This plate carries a 230 kg welding arm along a crossbeam. Two per machine, 60 a year.

Datum: x outboard from the arm's centre line, z above the floor, in mm. The left carriage's plate is the right one's turned over.

Beam side:
- four V rollers, 20 mm studs: x ±205, z 2,072 and 2,528
- lift gearmotor: centre (-10, 2,627), four M10 bolts at 75 radius, above, below and beside
- junction box: M4 at x 107 and 223, z 2,680
- pinion guard: 2 mm sheet, welded on round three sides of the traverse pinion's hole

Arm side:
- four rollers, 20 mm pins: x ±145, z 1,996 and 2,596
- traverse gearmotor bracket: centre (200, 2,289), M8 at ±28, ±105
- M24 stop bolt: (-78, 2,519)
- two switches: centres x -69, z 2,479 and 2,559, M4 at ±12
- pinion guard: 2 mm sheet, welded on round three sides of the lift pinion's hole

Each gearmotor's 66 mm pinion passes through the plate on assembly. The arm's overhang gives 750 N m; the lift can push with 7.5 kN. Flux dust.

Everything that moves the arm is located by this one plate, so hole positions matter more than strength. It is 500 x 750 x 20 mm, with 20 mm corner radii, and holds all the fittings.

The 20 mm thickness gives each 20 mm stud a seat as long as its diameter, and the M24 stop bolt nearly a diameter of thread. Stress is low in normal work: if the section through the traverse pinion's hole, 430 mm wide, took all 750 N m, it would see 26 MPa. If the lift jams the head down on the work, whose wheels stand up to 615 mm in front of the plate, the work pushes back with the lift's 7.5 kN and the arm's 2.3 kN: 9.8 x 0.615 - 0.75 = 5.3 kN m. All of that on the same section would be 185 MPa, still under the 225 MPa at which S235 of this thickness yields.

Two 70 mm holes let the 66 mm pinions through, so each drive goes in complete.

S235 plate is laser-cut to outline. The stud holes are then reamed, and the rest drilled and tapped in one jig, because the rollers must sit square to each other.

CAD program (FreeCAD, mm):

```python
"""Carriage plate, as it sits on the right: X is the brief's x, Y is its height z, and Z = 0 is the beam side."""

import FreeCAD as App
import Part
from FreeCAD import Vector

BEAM_Z = 2150
BEAM = (200, 300, 10)
BEAM_TOP = BEAM_Z + BEAM[1]
TRACK = (60, 40, 12)
TRACK_VEE = 4
SEAT_T = 10
TRACK_RISE = SEAT_T + TRACK[1]
MODULE = 3
PINION_TEETH = 20
PINION_R = MODULE * PINION_TEETH / 2
RACK = 30
RACK_Z = 2346
PLATE_W, PLATE_Z, PLATE_T, PLATE_BACK = 500, (1970, 2720), 20, -35
PLATE_FRONT = PLATE_BACK - PLATE_T
VEE_ROLLER_ROOT = 26
STUD_D = 20
VEE_RISE = TRACK[2] / 2 - TRACK_VEE + VEE_ROLLER_ROOT + 0.05  # from a V edge to the axis of its roller
CARRIAGE_ROLLERS = [(x, z) for x in (-205, 205) for z in (BEAM_Z - TRACK_RISE - VEE_RISE, BEAM_TOP + TRACK_RISE + VEE_RISE)]
ARM_ROLLER_X = 145
ARM_ROLLER_Z = (1995, 2595)
ECCENTRIC = 1
TRAVERSE_PINION = (200, RACK_Z - RACK + MODULE - PINION_R)
LIFT_PINION = (-10, 2627)
PINION_HOLE = 70
MOTOR_PLATE_SCREWS = [(x, z) for x in (-28, 28) for z in (-105, 105)]
LIFT_SCREWS = [(-75, 0), (75, 0), (0, -75), (0, 75)]
STOP_BOLT = (-78, 2519)
STOP_D = 24
SWITCH, SWITCH_SCREW, SWITCH_LEAD, SENSING_GAP = (40, 26, 12), 12, 40, 1.5
ARM = (120, 120, 8)
STRIP = (30, 20)
STRIP_Y = -120
LIFT_STOP = (PLATE_FRONT - SWITCH[2] - SENSING_GAP - STRIP_Y - STRIP[1] / 2, 40, 18)  # passes over the lift's switches
SHORT_STRIP = (100, 24, 30)
CARRIAGE_BOX_AT = (165, 2680)
EAR = 8


def sized(points, d):
    return [(x, y, d) for x, y in points]


def ears(strip, x=0, y=0):
    """The two fixing holes of a terminal strip."""
    return [(x + s * (strip[0] / 2 + EAR), y) for s in (-1, 1)]


ARM_ROLLERS = [(x, z) for x in (-ARM_ROLLER_X, ARM_ROLLER_X) for z in ARM_ROLLER_Z]
LIFT_SWITCHES = [(-(ARM[0] + LIFT_STOP[2]) / 2, STOP_BOLT[1] + z) for z in (-SWITCH_LEAD, SWITCH_LEAD)]

px, pz = TRAVERSE_PINION
holes = sized(CARRIAGE_ROLLERS, STUD_D) + [(x, z + ECCENTRIC, STUD_D) for x, z in ARM_ROLLERS]
holes += sized([LIFT_PINION, TRAVERSE_PINION], PINION_HOLE) + [(*STOP_BOLT, STOP_D)]
holes += [(LIFT_PINION[0] + x, LIFT_PINION[1] + z, 11) for x, z in LIFT_SCREWS]
holes += [(px + x, pz + z, 8) for x, z in MOTOR_PLATE_SCREWS]
holes += [(x + u, z, 4) for x, z in LIFT_SWITCHES for u in (-SWITCH_SCREW, SWITCH_SCREW)] + sized(ears(SHORT_STRIP, *CARRIAGE_BOX_AT), 4)

part = Part.makeBox(PLATE_W, PLATE_Z[1] - PLATE_Z[0], PLATE_T, Vector(-PLATE_W / 2, PLATE_Z[0], 0))
part = part.makeFillet(20, [e for e in part.Edges if e.BoundBox.ZLength > PLATE_T / 2])
part = part.cut([Part.makeCylinder(d / 2, PLATE_T, Vector(x, y, 0)) for x, y, d in holes])

result = part
Part.show(result)
```
